Rental customers screw an M12 counterweight bar into this socket on a telescope mount, often in the dark, and its thread will be the first to suffer. It stands on a flat 5 mm aluminium wall with a blind centring recess, 18 mm across and 2.5 deep, and four M4 threads on a 27 mm circle; the bar can load it with 25.5 N·m of bending in any direction. Nothing else is near on the wall within 30 mm of the centre, but it may stand out 20 mm at most, in dew and frost, and the yearly number is 300.

An M12 thread in the 5 mm wall would have under three turns and could not be replaced. A separate boss gives it 18 mm, about ten turns, and a damaged one comes off with four screws.

The bending decides the width. The boss is 39 mm across and tips about its edge, which puts about 450 N on the most loaded M4 in the worst direction. That is well within the screw and its 4.8 mm of thread in the wall.

It stands out 16 mm. The heads are sunk 6.8 mm, clear of the bar's shoulder, and their 8 mm counterbores leave 3.5 mm of metal to the M12 thread and 2 mm to the outside. A spigot 2 mm long centres the boss in the recess.

Turned and tapped from 6061-T6 bar in one go, it then needs only its four holes.

CAD program (build123d, mm):

```python
"""Counterweight boss."""

from math import cos, radians, sin
from build123d import *

CLEARANCE = {2: 2.4, 3: 3.4, 4: 4.5, 5: 5.5, 6: 6.6}
COUNTERBORE = {4: 8, 5: 10, 6: 11}
PILOT_PLAY = 0.03
EDGE, LEAD_IN = 0.5, 0.3  # chamfers
BOSS_D, BOSS_L = 39, 16
BAR_THREAD = 12
BOSS_SPIGOT_D = 18
BOSS_SPIGOT_L = 2
BOSS_CIRCLE = 27
BOSS_SINK = 6.8
DOWN = (Align.CENTER, Align.CENTER, Align.MAX)


def ring_of(circle, angles):
    """Points on a bolt circle."""
    return [(circle / 2 * cos(radians(a)), circle / 2 * sin(radians(a))) for a in angles]


BOSS_HOLES = ring_of(BOSS_CIRCLE, range(45, 360, 90))


def on(points, z, flip=False):
    """Places at height z; flipped ones look down."""
    return [Location((x, y, z), (180 * flip, 0, 0)) for x, y in points]


def turned(*corners):
    """Half a section about z, from corners (diameter, z) or (diameter, z, chamfer)."""
    with BuildSketch(Plane.XZ) as half:
        Polygon(*[(c[0] / 2, c[1]) for c in corners], align=None)
        for d, z, size in (c for c in corners if len(c) == 3):
            chamfer(half.vertices().sort_by_distance((d / 2, z, 0))[0], size)
    return half.sketch


def sink(d, depth):
    """Flat-bottomed holes at the current places."""
    Cylinder(d / 2, depth, align=DOWN, mode=Mode.SUBTRACT)


with BuildPart() as boss:
    revolve(turned((0, -BOSS_SPIGOT_L), (BOSS_SPIGOT_D - PILOT_PLAY, -BOSS_SPIGOT_L, LEAD_IN), (BOSS_SPIGOT_D - PILOT_PLAY, 0), (BOSS_D, 0),
                   (BOSS_D, BOSS_L, EDGE), (0, BOSS_L)), Axis.Z)
    Hole(BAR_THREAD / 2)
    with Locations(*on(BOSS_HOLES, BOSS_L)):
        sink(CLEARANCE[4], BOSS_L)
        sink(COUNTERBORE[4], BOSS_SINK)

result = boss.part
```
